Job: the turning platform of a desktop robot arm. It joins the shoulder's servo to the waist bearing below. Datum is the waist axis, x forward, y left.

- Below lies the bearing's inner ring, 70 mm inside and 95 mm outside, with four M4 threads on an 84 mm circle, on the diagonals.
- Above stands the servo on its end face, 28.5 mm along x and 34 mm along y, with M2.5 threads at (±8, ±6). Its screws come from below.
- A cable sleeve 6 mm thick rises at (22.5, -5), in a rubber grommet that needs a 12 mm hole.
- The fixed drum round the bearing has a rim 128.6 mm across, 0.7 mm below the ring's top. The bearing should be covered against dropped screws.
- The servo tilts the platform with up to 4.1 N m at stall.
- 120 arms a year, indoors.

With 4.1 N m on a span of 70 mm, I want metal, clamped straight on the metal ring so that the joint doesn't creep loose. All features are holes in a flat sheet, so it is laser-cut from 3 mm aluminium 5052-H32, deburred and anodised black.

Half the moment bends the sheet on each side of the servo. If only a strip as wide as the servo carried it, less two screw holes, that strip would be 28 mm wide with a section modulus of 42 mm³. The stress is then 2050 / 42 = 49 MPa, about a quarter of yield.

The diameter of 129 mm covers bearing and drum rim. The four ring holes are 4.2 mm, which centres the disc to 0.1 mm on its M4 screws. The servo's holes are 2.9 mm. Between the grommet's hole and the servo's side 2.25 mm of sheet remain.

The part in CadQuery (millimetres):

```python
"""Disc."""

from math import cos, radians, sin
import cadquery as cq

CLEAR = {2: 2.4, 2.5: 2.9, 3: 3.4, 4: 4.5, 5: 5.5}  # clearance holes
SHEET = 3
HOLE_ROWS = (6, -6)  # y of the servo's screw holes
END_HOLES = (8, -8)
RING_PCD_IN = 84
DISC_D, DISC_HOLE = 129, 4.2
GROMMET_AT = (22.5, -5)
GROMMET_HOLE = 12


def polar(radius, angles):
    return [(radius * cos(radians(a)), radius * sin(radians(a))) for a in angles]


DIAGONALS = (45, 135, 225, 315)
DISC_SCREWS = polar(RING_PCD_IN / 2, DIAGONALS)
SHOULDER_HOLES = [(y, z) for y in END_HOLES for z in HOLE_ROWS]

disc = (
    cq.Workplane("XY")
    .circle(DISC_D / 2)
    .pushPoints(DISC_SCREWS)
    .circle(DISC_HOLE / 2)
    .pushPoints(SHOULDER_HOLES)
    .circle(CLEAR[2.5] / 2)
    .pushPoints([GROMMET_AT])
    .circle(GROMMET_HOLE / 2)
    .extrude(SHEET)
)

result = disc
```
